Design the fixed plate behind the dial of a miniature pressure gauge, which carries the dial and the pointer spindle's front jewel and stops the moving seat on overload. Measured back from the dial's rear face, the 2.5 x 0.6 mm jewel starts at 0.3 mm and is pushed forward; a hairspring 7.3 mm across lies from 1.7 to 2.0 mm, its outer leg running 6.4 mm out at 135 degrees, parallel to that radius and 0.3 mm anticlockwise of it as seen from the dial; the seat's 10.4 mm flange must stop at 2.3 mm, with 1.8 N; and the range spring, whose hub rises to 2.9 mm, has slotted tails at 4.45 mm, to be clamped against 13 N on two 4 mm pillars, 10 mm out at 0 and 180 degrees, over M1.6 tapped holes. Two 1.2 mm thread-forming dial screws enter 1.2 mm deep, 2.9 mm out at 18 and 198 degrees; the case's bore is 24.4 mm, the air is at -10 to 60 °C, and 3,000 plates are needed a year.

Three heights matter: the jewel's seat, the stop face and the clamping feet. All three are turned in one chucking, so no second set-up shifts them. The rim is then milled away to leave two 4 mm feet, 2.15 mm high, which press the spring's tails on the pillars and hold the plate 0.6 mm clear of the risen hub. No process gas touches the plate in normal use, so it can be free-cutting brass, blackened.

With 1.8 N on the stop, strength does not set the 2.3 mm thickness. A recess 8.6 mm wide and 1 mm deep houses the hairspring, and the flange lands on the face around it, 0.3 mm short of the coil. A notch locates the spring's leg by its floor and one wall. The 1.3 mm roof is just deeper than the dial screws reach.

A 0.3 mm ledge in front of the jewel takes the thrust. Counterbores 1.9 mm deep sink the M1.6 heads, 1.6 mm high, below the dial.

CAD program (CadQuery, mm):

```python
"""Frame.

Its z starts at the stop face, 2.3 mm behind the dial's rear face, and runs forward to the dial.
The Z_ heights run the same way, but start at the back of the gauge's base.
"""

import cadquery as cq

P_LOW = -0.1
P_HIGH = 0.2
SWEEP = 270
LEAD, OVERRUN = 2.2, 0.2  # seat's stroke for a full turn of the pointer; stroke from each end of the scale to its stop
TURN_LOW = SWEEP * P_LOW / (P_HIGH - P_LOW)
TURN_HIGH = TURN_LOW + SWEEP
RISE = LEAD / 360  # mm of stroke a degree
STROKE_OUT = TURN_HIGH * RISE + OVERRUN
SCALE_START = 90 + SWEEP / 2
ZERO_ANGLE = SCALE_START + TURN_LOW
BOND = 0.03
EDGE = 0.2
DEPTH = 19
LIP_T = 0.5
SEAL_GAP = 1.2
WINDOW_T = 1
SPACER_H = 1.4
DIAL_T = 0.8
DIAL_SCREW_R = 2.9
DIAL_SCREW_ANGLE = 18
DIAL_SCREW_PILOT = 1.1
LEAF_T = 0.6
LEAF_PRELOAD = 0.25
FRAME_D, ROOF_T, ROOM_D, ROOM_H, PILLAR_D = 24.2, 1.3, 8.6, 1, 4
SCREW_R, SCREWS, SCREW_CLEAR, SINK_D, SINK_H = 10, 2, 1.7, 3.2, 1.9
SEAT_L = 6
FLANGE_T = 0.45
FLANGE_STEP = 0.15
JEWEL_D = 2.5
LEDGE_D = 2
LEDGE_T = 0.3
COLLET_RIM_T = 0.3
RIBBON_T = 0.05
RIBBON_W = 0.3
KNEE_R = 0.3
NOTCH_W = 1
NOTCH_END = 6.5
NOTCH_Y, NOTCH_H = KNEE_R + (NOTCH_W - RIBBON_T - BOND) / 2, COLLET_RIM_T + RIBBON_W
Z_WINDOW = DEPTH - LIP_T - SEAL_GAP - WINDOW_T
Z_FACE = Z_WINDOW - SPACER_H
Z_DIAL = Z_FACE - DIAL_T
Z_FRAME = Z_DIAL - ROOF_T - ROOM_H
Z_SEAT = Z_FRAME - STROKE_OUT - SEAT_L
Z_BOSS = Z_SEAT + SEAT_L - FLANGE_T - FLANGE_STEP - LEAF_T
Z_LEAF = Z_BOSS - LEAF_PRELOAD
FOOT_H = Z_FRAME - Z_LEAF - LEAF_T


def rod(d, z0, z1):
    return cq.Workplane("XY", origin=(0, 0, z0)).circle(d / 2).extrude(z1 - z0)


top = ROOM_H + ROOF_T
frame = (
    rod(FRAME_D, 0, top)
    .faces(">Z").edges().chamfer(EDGE)
    .cut(rod(ROOM_D, 0, ROOM_H))
    .cut(rod(LEDGE_D, 0, top))
    .cut(rod(JEWEL_D + BOND, 0, top - LEDGE_T))  # the ledge backs the jewel against the thrust
)

# clamps the range spring's tail on the pillar
pillars = (
    cq.Workplane("XY")
    .polarArray(SCREW_R, 0, 360, SCREWS)
    .circle(PILLAR_D / 2)
    .extrude(-FOOT_H)
)
frame = (
    frame.union(pillars)
    .copyWorkplane(cq.Workplane("XY", origin=(0, 0, top)))
    .polarArray(SCREW_R, 0, 360, SCREWS)
    .cboreHole(SCREW_CLEAR, SINK_D, SINK_H)
    .copyWorkplane(cq.Workplane("XY", origin=(0, 0, top)))
    .polarArray(DIAL_SCREW_R, DIAL_SCREW_ANGLE, 360, 2)
    .hole(DIAL_SCREW_PILOT)
)

# open notch, whose floor and wall set the hairspring's leg
notch = (
    cq.Workplane("XY")
    .center(NOTCH_END / 2, NOTCH_Y)
    .slot2D(NOTCH_END + NOTCH_W, NOTCH_W)
    .extrude(NOTCH_H)
    .rotate((0, 0, 0), (0, 0, 1), ZERO_ANGLE)
)

result = frame.cut(notch)
```
